The moving head of a printer is fed by a flat cable that rolls back and forth in a loop. It needs something to lie on, across the whole opening between the columns.

Datum: x from the middle between the columns, y forwards from the rear faces of two mounting lugs, z from their row of threads.

- Lugs: x = 147 to 165 mm on both sides, underside at z = -6.5. M3 threads at x = ±152 and ±160.5, entered from the rear.
- Cable: 12.7 mm wide, lying flat, centred at y = 19.5. Its upper run is at z = -11.5, its lower run about 30 mm below.
- A connector of 26 x 20 x 9 mm is stuck down at x = 8, y = 16, with its underside at z = -44.
- The columns' lips leave 358 mm.
- Load: the cable's weight, over many thousand strokes.
- Needed: 120 a year.

One floor and one wall do the job, so this is a sheet part with a single bend: 1.5 mm 5052 aluminium, which bends well at a 2 mm inner radius. Laser and brake need no tool of their own at 120 a year.

It is 354 mm long, 2 mm short of the lips at each end. The floor reaches 27 mm forward; the cable's front edge is at 25.9 mm and the connector's at 26, so away from its corners both lie fully on it. The floor's top is at z = -44, where the connector belongs.

The wall stands behind the loop and ends at z = -6.5, 5 mm above the upper run, so the cable can't slip out to the rear. Only at the ends does it rise further, as two tabs 30 mm wide that lie on the lugs' rear faces, with two M3 clearance holes each. The floor's front corners are cut back by 22 mm.

CAD program (FreeCAD, mm):

```python
"""Cable tray.

The origin is on the front of its wall, at the underside of its floor: 45.5 below the brief's row of threads. Here y runs to the rear, not forwards.
"""

import math

import FreeCAD as App
import Part
from FreeCAD import Vector

RIGHT = Vector(1, 0, 0)
REAR = Vector(0, 1, 0)
UP = Vector(0, 0, 1)
FRONT = Vector(0, -1, 0)
SIDES = (-1, 1)
CLEARANCE = {2.5: 2.9, 3: 3.4, 4: 4.5, 5: 5.5}
TRAY_T, TRAY_L, TRAY_Z, TRAY_TOP, TRAY_TAB, TRAY_TAB_TOP, TRAY_FLOOR, TRAY_R = 1.5, 354, 368, 407, 30, 419, 27, 2
TRAY_CORNER, TRAY_SCREW_Z, TRAY_SCREW_X = 22, 413.5, (152, 160.5)


def clear(m, spots, along, depth):
    """Clearance holes for metric screws."""
    past = 0.01
    return [Part.makeCylinder(CLEARANCE[m] / 2, depth + 2 * past, at - along * past, along) for at in spots]


def outline(points, x_dir, y_dir):
    """A polygon's face on the plane of two directions; a third number rounds that corner."""
    corners = [x_dir * p[0] + y_dir * p[1] for p in points]
    bends = []
    for i, p in enumerate(points):
        at = corners[i]
        if len(p) == 2:
            bends.append((at,))
            continue
        r = p[2]
        back = (corners[i - 1] - at).normalize()
        ahead = (corners[(i + 1) % len(corners)] - at).normalize()
        half = back.getAngle(ahead) / 2
        reach = r / math.tan(half)
        middle = at + (back + ahead).normalize() * (r / math.sin(half) - r)
        bends.append((at + back * reach, middle, at + ahead * reach))
    edges = []
    for i, bend in enumerate(bends):
        edges.append(Part.LineSegment(bends[i - 1][-1], bend[0]).toShape())
        if len(bend) == 3:
            edges.append(Part.Arc(*bend).toShape())
    return Part.Face(Part.Wire(edges))


def mirrored(points):
    """A whole outline from the half that lies at positive x."""
    return [*points, *[(-p[0], *p[1:]) for p in reversed(points)]]


TRAY_SCREWS = clear(3, [Vector(side * x, TRAY_T, TRAY_SCREW_Z - TRAY_Z) for side in SIDES for x in TRAY_SCREW_X], FRONT, TRAY_T)


def tray_wall():
    end, top, tab = TRAY_L / 2, TRAY_TOP - TRAY_Z, TRAY_TAB_TOP - TRAY_Z
    return mirrored([(end, TRAY_T + TRAY_R), (end, tab, 2), (end - TRAY_TAB, tab, 2), (end - TRAY_TAB, top, 1)])


def tray_corners():
    """The floor's front corners are cut back."""
    end = TRAY_L / 2
    return [[(side * end, TRAY_CORNER - TRAY_FLOOR), (side * end, -TRAY_FLOOR), (side * (end - TRAY_CORNER), -TRAY_FLOOR)] for side in SIDES]


profile = outline([(-TRAY_FLOOR, 0), (TRAY_T, 0, TRAY_R + TRAY_T), (TRAY_T, 10), (0, 10), (0, TRAY_T, TRAY_R), (-TRAY_FLOOR, TRAY_T)], REAR, UP)
floor = profile.translated(RIGHT * (-TRAY_L / 2)).extrude(RIGHT * TRAY_L)
wall = outline(tray_wall(), RIGHT, UP).extrude(REAR * TRAY_T)
tray = floor.fuse(wall).removeSplitter()
corners = [outline(corner, RIGHT, REAR).extrude(UP * TRAY_T) for corner in tray_corners()]
tray = tray.cut(corners + TRAY_SCREWS).removeSplitter()

result = tray
Part.show(result)
```
